- Body of a small classroom robot car; carries everything. 3,000 a year, no press dies, under 100 g.
- Datum: floor under the axle's middle; x sideways, y rearward, z up.
- Gearmotors: outer faces at x = ±43.5, shafts at y 0, z 32.5, two M3 bolts each at y 20.5, 17.5 apart. Wheel bosses (8.2 diameter) reach in to x = ±45.8.
- Top surface at z 55. M3 studs at (±18.5, 18) and (±18.5, 85.5) carry controller and cover; a caster hangs from the rear pair.
- Sensor head: M3 studs at (±11, -13). Cell holder: M3 screws at (±18, 52.5).
- Line board: top at z 21, M3 screws from below at (±7.5, -30.5); its socket stands on top behind y -19.2.
- Later servo: opening 23 x 12 at (-5, -3.6), screws 27.6 apart.
- Cables pass through the top. Pupils add light M3 parts.
- Front studs carry 12.5 N each, downward.
- It should have a friendly face.

Everything here bolts to flat faces, so one folded sheet can do it, and a laser and a brake need no special dies. I choose 1.5 mm aluminium 5052-H32: about 86 g, where steel this thick would weigh about 250 g.

Five folds make deck, two walls, nose with chin, and tail. The walls' inner faces are 87 apart, flat against the gearmotors. The nose is 85.6 wide, which leaves 0.7 to each wall. It leans 27 degrees and carries slotted eyes and a smile.

The chin is tapped, because no spanner fits behind the nose. Its lip ends at y -25.4, about 6 clear of the line board's socket. Eighteen spare M3 taps serve pupils' parts. Three turns of thread suit light loads only, so the posts' studs pass through to be locked below. The tail stands at y 93.5, so its bend starts at y 90.5, which is 3.5 behind the rear studs' holes and 3.0 behind the two rearmost spare taps. A tail at y 91.5, flush with the controller, would leave only 1.5 and 1.0, where about 3 is needed, and folding would pull these four holes oval.

Between the front studs, the 16 mm from the servo's opening to the centre slot alone would see 12.5 x 25.75 / 6.0 = 54 MPa, far below yield. Slots let the cables through. The walls end in slotted fins.

CAD program (CadQuery, mm):

```python
"""Chassis."""

import math
import cadquery as cq

SIDES = (-1, 1)  # right, left
WHEEL_R = 32.5
SHEET = 1.5
BEND_R = 1.5
OUTER_R = BEND_R + SHEET
HALF_W = 45
DECK_Z = 55
SKIRT_Z = 21
BROW_Y = -27
TAIL_Y = 93.5  # its bend starts two sheet thicknesses behind the rearmost taps, so folding leaves them round
TAIL_H = 7
NOSE_LEAN = 27
NOSE_HALF_W = 42.8
CHIN_L = 14  # no spanner or press has room behind the nose, so the chin is tapped
FLAT_HALF_W = HALF_W - OUTER_R
BROW_BEND, CHIN_BEND = 90 - NOSE_LEAN, 90 + NOSE_LEAN
LEAN = math.tan(math.radians(NOSE_LEAN))
BROW_SETBACK, CHIN_SETBACK = (OUTER_R * math.tan(math.radians(a / 2)) for a in (BROW_BEND, CHIN_BEND))
DECK_FRONT, DECK_REAR = BROW_Y + BROW_SETBACK, TAIL_Y - OUTER_R
NOSE_L = (DECK_Z - SKIRT_Z) / math.cos(math.radians(NOSE_LEAN)) - BROW_SETBACK - CHIN_SETBACK
WALL_TOP = DECK_Z - OUTER_R
WALL_SETBACK = 1
WALL_REAR = 87.3
FIN_NOTCH_Z, FIN_HEEL_Y, FIN_Y, FIN_L = 44.3, 84, 109.3, 21.5
FIN_RISE = 24
FIN_SLOT = (99.2, 39, 14.4, 5)  # y, z, length, width
HOOK_Y, HOOK_Z, HOOK_L, HOOK_DROP, HOOK_W = 77.3, 40.3, 15.8, 6, 3.8
WINDOW_Y, WINDOW_Z = (-32.7, -17), (28.5, 45)
SHAFT_HOLE = 10
EYE_X, EYE_DOWN, EYE_W, EYE_H = 19.6, 10.9, 25, 16
EYE_PITCH, EYE_SLOT = 3.65, 1.9
SMILE_W, SMILE_DOWN, SMILE_SAG, SMILE_H = 22.6, 19.6, 1.9, 2.8
M3 = 3
M3_CLEAR = 3.2
FRONT_ROW_Y = -20.6
FRONT_SLOT = (32, 13.6, 3)  # x, length, width
PILOT_PITCH, PILOT_D = 4.7, 2.5
CABLE_SLOT_X, CABLE_SLOT_Y, CABLE_SLOT = 26.5, (10.6, 68.8), (21.4, 8)
CENTRE_SLOT_Y, CENTRE_SLOT = 35, (33, 10)
SERVO_WINDOW = (-5, -3.6, 23, 12)  # x, y, length, width
SERVO_HOLE_PITCH, SERVO_HOLE_D = 27.6, 2
ARROW_X, ARROW_Y, ARROW_L = 35.7, 64.5, 13
SPARE_HOLES = [(21.5, FRONT_ROW_Y), (34, -8.3), (22.3, -1.8), (17.3, 12.8), (36.5, 15), (36.5, 42), (23.3, 34.7), (30, 82.5), (36.5, 86)]
POST_SINK = 3.5  # room in the deck for the run-out of the stud's thread
POST_X, POST_Y = 18.5, (18, 85.5)
POSTS = [(side * POST_X, y) for y in POST_Y for side in SIDES]
HEAD_POSTS = [(side * 11, -13) for side in SIDES]
LINE_SCREWS = [(side * 7.5, -30.5) for side in SIDES]
HOLDER_Y = 52.5
HOLDER_HOLE = 3.8
HOLDER_SCREWS = [(side * 18, HOLDER_Y) for side in SIDES]
BOLT_BACK, BOLT_PITCH = 20.5, 17.5
BOLTS = [(-BOLT_BACK, side * BOLT_PITCH / 2) for side in SIDES]


def spot(x, y, turn, z=0):
    return cq.Location((x, y, z), (0, 0, turn))


def place(body, location):
    return cq.Workplane(obj=body.val().moved(location))


SPARE_TAPS = [(side * x, y) for x, y in SPARE_HOLES for side in SIDES]


def make_deck():
    """The flat deck, with its upper face at z = 0."""
    servo_x, servo_y, servo_l, servo_w = SERVO_WINDOW
    deck = (
        cq.Workplane()
        .moveTo(0, (DECK_FRONT + DECK_REAR) / 2)
        .rect(2 * FLAT_HALF_W, DECK_REAR - DECK_FRONT)
        .pushPoints([(side * FRONT_SLOT[0], FRONT_ROW_Y) for side in SIDES])
        .slot2D(*FRONT_SLOT[1:])
        .pushPoints([(i * PILOT_PITCH, FRONT_ROW_Y) for i in (-1, 0, 1)])
        .circle(PILOT_D / 2)
        .pushPoints([(side * CABLE_SLOT_X, y) for side in SIDES for y in CABLE_SLOT_Y])
        .slot2D(*CABLE_SLOT, 90)
        .pushPoints(HEAD_POSTS)
        .circle(M3_CLEAR / 2)
        .pushPoints(HOLDER_SCREWS)
        .circle(HOLDER_HOLE / 2)
        .pushPoints([(0, CENTRE_SLOT_Y)])
        .slot2D(*CENTRE_SLOT, 90)
        .pushPoints([(servo_x + side * SERVO_HOLE_PITCH / 2, servo_y) for side in SIDES])
        .circle(SERVO_HOLE_D / 2)
        .extrude(-SHEET)
    )
    # for the pan servo of the expansion set
    deck = deck.cut(cq.Workplane().moveTo(servo_x, servo_y).rect(servo_l, servo_w).extrude(-SHEET).edges("|Z").fillet(0.75))
    # arrows that point ahead
    arrow = (
        cq.Workplane()
        .polyline([(0, 0), (2, 4.5), (0.9, 4.5), (0.9, ARROW_L), (-0.9, ARROW_L), (-0.9, 4.5), (-2, 4.5)])
        .close()
        .extrude(-SHEET)
    )
    for side in SIDES:
        deck = deck.cut(arrow.translate((side * ARROW_X, ARROW_Y, 0)))
    return deck


def make_wall():
    """A side wall below its bend, in y and z."""
    front = lambda z: (BROW_Y + WALL_SETBACK - (DECK_Z - z) * LEAN, z)
    fin_top = FIN_NOTCH_Z + (FIN_Y - WALL_REAR) * math.tan(math.radians(FIN_RISE))
    tip, keel, heel, notch = (FIN_Y, fin_top), (FIN_Y, fin_top - FIN_L), (FIN_HEEL_Y, SKIRT_Z), (WALL_REAR, FIN_NOTCH_Z)
    window = (
        cq.Workplane("YZ")
        .polyline([
            (WINDOW_Y[0], WINDOW_Z[0]),
            (WINDOW_Y[1], WINDOW_Z[0]),
            (WINDOW_Y[1], WINDOW_Z[1]),
            (WINDOW_Y[0] + (WINDOW_Z[1] - WINDOW_Z[0]) * LEAN, WINDOW_Z[1]),
        ])
        .close()
        .extrude(SHEET)
        .edges("|X")
        .fillet(0.75)
    )
    top = (DECK_FRONT, WALL_TOP)
    outline = cq.Sketch().polygon([top, front(WALL_TOP - 1), front(SKIRT_Z), heel, keel, tip, notch, (WALL_REAR, WALL_TOP), top])
    for radius, corners in (
        (2.5, [front(SKIRT_Z)]),
        (1.8, [tip, keel, heel, front(WALL_TOP - 1)]),
        (0.75, [notch]),
    ):
        for corner in corners:
            outline = outline.reset().vertices(cq.selectors.NearestToPointSelector((*corner, 0))).fillet(radius)
    return (
        cq.Workplane("YZ")
        .placeSketch(outline.reset())
        .extrude(SHEET)
        .cut(window)
        .pushPoints([FIN_SLOT[:2]])
        .slot2D(*FIN_SLOT[2:], FIN_RISE)
        .cutBlind(SHEET)
        # L-shaped cut-out
        .pushPoints([(HOOK_Y - HOOK_L / 2, HOOK_Z)])
        .slot2D(HOOK_L + HOOK_W, HOOK_W)
        .cutBlind(SHEET)
        .pushPoints([(HOOK_Y, HOOK_Z - HOOK_DROP / 2)])
        .slot2D(HOOK_DROP + HOOK_W, HOOK_W, 90)
        .cutBlind(SHEET)
        .pushPoints([(0, WHEEL_R)])
        .circle(SHAFT_HOLE / 2)
        .pushPoints([(-x, WHEEL_R + z) for x, z in BOLTS])
        .circle(M3_CLEAR / 2)
        .cutBlind(SHEET)
    )


def make_eye():
    """Five slots that fill an ellipse."""
    half = lambda v: EYE_W / 2 * math.sqrt(1 - (2 * v / EYE_H) ** 2)
    low, high, lid = EYE_PITCH - EYE_SLOT / 2, EYE_PITCH + EYE_SLOT / 2, 2 * EYE_PITCH - EYE_SLOT / 2 - 0.2
    inner = (
        cq.Workplane()
        .polyline([(-half(low), low), (half(low), low), (half(high), high), (-half(high), high)])
        .close()
        .extrude(-SHEET)
        .edges("|Z")
        .fillet(0.6)
    )
    cap = (
        cq.Sketch()
        .arc((half(lid), lid), (0, EYE_H / 2), (-half(lid), lid))
        .close()
        .assemble()
        .vertices()
        .fillet(0.25)
        .reset()
    )
    outer = cq.Workplane().placeSketch(cap).extrude(-SHEET)
    middle = cq.Workplane().rect(EYE_W, EYE_SLOT).extrude(-SHEET).edges("|Z").fillet(0.7)
    return middle.union(inner).union(outer).union(inner.mirror("XZ")).union(outer.mirror("XZ"))


def make_nose():
    """The nose between its two bends; y runs down the slope."""
    tips = [(side * (SMILE_W / 2 + 1.2), SMILE_DOWN - 0.5) for side in SIDES]
    smile = (
        cq.Sketch()
        .arc(tips[0], (0, SMILE_DOWN + SMILE_SAG), tips[1])
        .arc(tips[1], (0, SMILE_DOWN + SMILE_SAG + SMILE_H), tips[0])
        .assemble()
        .vertices()
        .fillet(0.35)
        .reset()
    )
    eye = make_eye()
    nose = (
        cq.Workplane()
        .polyline([(-FLAT_HALF_W, 0), (FLAT_HALF_W, 0), (NOSE_HALF_W, 1), (NOSE_HALF_W, NOSE_L), (-NOSE_HALF_W, NOSE_L), (-NOSE_HALF_W, 1)])
        .close()
        .extrude(-SHEET)
    )
    for side in SIDES:
        nose = nose.cut(eye.translate((side * EYE_X, EYE_DOWN, 0)))
    return nose.cut(cq.Workplane().placeSketch(smile).extrude(-SHEET))


def make_lip(half_width, length):
    return cq.Workplane().moveTo(0, length / 2).rect(2 * half_width, length).extrude(-SHEET).edges("|Z and >Y").fillet(2)


def fold(start, angle, width):
    """A bend that begins on the x axis of the location start, which lies on the outer face, and the location from which the sheet runs on."""
    bend = (
        cq.Workplane("XZ")
        .moveTo(0, -SHEET / 2)
        .rect(width, SHEET)
        .revolve(angle, (0, -OUTER_R, 0), (-1, -OUTER_R, 0))
    )
    end = start * cq.Location((0, 0, -OUTER_R), (-angle, 0, 0)) * cq.Location((0, 0, OUTER_R))
    return place(bend, start), end


brow, nose_start = fold(spot(0, DECK_FRONT, 180, DECK_Z), BROW_BEND, 2 * FLAT_HALF_W)
chin, chin_start = fold(nose_start * cq.Location((0, NOSE_L, 0)), CHIN_BEND, 2 * NOSE_HALF_W)
tail, tail_start = fold(spot(0, DECK_REAR, 0, DECK_Z), 90, 2 * FLAT_HALF_W)
shoulders = [fold(spot(side * FLAT_HALF_W, (DECK_FRONT + WALL_REAR) / 2, -90 * side, DECK_Z), 90, WALL_REAR - DECK_FRONT)[0] for side in SIDES]
wall = make_wall()
panels = [
    place(make_nose(), nose_start),
    place(make_lip(NOSE_HALF_W, CHIN_L), chin_start),
    place(make_lip(FLAT_HALF_W, TAIL_H - OUTER_R), tail_start),
    wall.translate((HALF_W - SHEET, 0, 0)),
    wall.translate((-HALF_W, 0, 0)),
]

chassis = make_deck().translate((0, 0, DECK_Z))
for part in [brow, chin, tail, *shoulders, *panels]:
    chassis = chassis.union(part)

chassis = (
    chassis.copyWorkplane(cq.Workplane(origin=(0, 0, DECK_Z)))
    .pushPoints(SPARE_TAPS)
    .hole(M3, SHEET)
    .pushPoints(POSTS)
    .cskHole(M3, POST_SINK, 90, SHEET)
    .cut(cq.Workplane(origin=(0, 0, SKIRT_Z)).pushPoints(LINE_SCREWS).circle(M3 / 2).extrude(SHEET))
)

result = chassis
```
